Each end of a training arm's shoulder drum needs a coloured edge that closes the gap to the fixed turret. The drum turns with the arm; the turret doesn't.

Measured from the drum's middle along its axis: the drum cover ends at 47.5 mm, 72 mm outside and 68 mm inside. The turret's wall starts at 50.6 mm. Radially there is room to 38 mm from the axis. A spring of 62.1 mm outside diameter lies in the drum and must stay free. Slack, it grows to 63.2 mm. Its outer leg runs out through the drum's end into the turret and reaches 32.1 mm from the axis.

The piece goes on after the spring and carries no load beyond a finger's touch. Indoors, wiped clean. Two per product, so 240 a year.

With no load and 240 a year, this is a printed PA12 ring, smoothed and painted by itself, which saves masking a colour line on the drum cover.

The visible part is 2.1 mm wide. It ends at 49.6 mm and runs 1 mm from the turret's wall, too narrow for a fingertip but wide enough for printed parts: drum cover, ring and turret wall can each be 0.3 mm out, 0.9 mm together. A visible part of 2.8 mm would close the gap to 0.3 mm, and could rub. At 73 mm it stands 0.5 mm proud of the cover, so a small mismatch between the two doesn't show. Its outer edges are rounded to 0.8 mm.

A spigot 3 mm deep and 67.8 mm across centres it in the cover's 68 mm bore and gives the glue a face to hold. The 65.6 mm hole right through leaves 1.7 mm round the spring's coils at rest, 1.2 mm when they are slack, and 0.7 mm at the leg.

The model, in build123d:

```python
"""Shoulder ring. z = 0 is the drum cover's end, 47.5 mm from the drum's middle; z runs outward, toward the turret."""

from build123d import *

BARREL_D = 72
BARREL_WALL = 2
BARREL_RING = 2.1  # leaves 1 mm to the turret's wall, for the errors of three printed parts


def rod(d, start, end, *at, along="z", mode=Mode.ADD):
    """Cylinders from start to end along an axis; at: their other two coordinates."""
    mid = (start + end) / 2
    places = {"x": lambda u, v: Pos(mid, u, v) * Rot(0, 90, 0), "y": lambda u, v: Pos(u, mid, v) * Rot(90, 0, 0), "z": lambda u, v: Pos(u, v, mid)}
    with Locations(*[places[along](u, v) for u, v in at or [(0, 0)]]):
        Cylinder(d / 2, abs(end - start), mode=mode)


def bore(d, start, end, *at, along="z"):
    rod(d, start, end, *at, along=along, mode=Mode.SUBTRACT)


room = BARREL_D - 2 * BARREL_WALL
with BuildPart() as ring:
    rod(BARREL_D + 1, 0, BARREL_RING)
    fillet(ring.edges().filter_by(GeomType.CIRCLE), 0.8)
    rod(room - 0.2, -3, 0)
    bore(room - 2.4, -3, BARREL_RING)

result = ring.part
```
